- Purpose: to centre a sheet-steel hood on the instrument's worktop and stop it rattling.
- The worktop's side edge is flat, 10 mm high, coated, and straight for 420 mm between its rounded corners.
- The hood's inner face stands 1.6 mm from this edge on each side.
- The hood, 4 kg, slides down past the edge by hand and is taken off for service now and then.
- Pumps and fans run all day and shake both parts slightly.
- Dry room air, 0 to 40 °C.
- One for each side of the worktop, 1,200 a year.

To centre the hood, something soft has to fill the gap and give a little on both sides. Felt of 2 mm in a gap of 1.6 mm is squeezed by a fifth. It holds the hood without play, still lets it slide, and doesn't scratch the coating as a hard shim would.

The strip is 8 mm wide on a 10 mm edge, so 1 mm stays free above and below and the felt doesn't stand over the edge. The hood's rim passes the worktop with 1.6 mm to spare and touches the felt first, which stands 0.4 mm into its way, so the hood is held centred and its sides are eased outward by hand as the rim goes over the felt. At 410 mm it ends 5 mm short of each rounded corner, where it would have to bend and could peel.

It is cut from adhesive-backed sheet on a steel-rule die, with corners of 1 mm radius, which lift less easily than sharp ones.

The model, in OpenSCAD:

```openscad
// Hood felt.

$fn = 96;

hood_felt = [410, 8, 2];
corner_r = 1;

module centred(w, h, r) {
    offset(r = r)
        square([w - 2 * r, h - 2 * r], center = true);
}

linear_extrude(height = hood_felt[2])
    centred(hood_felt[0], hood_felt[1], corner_r);
```
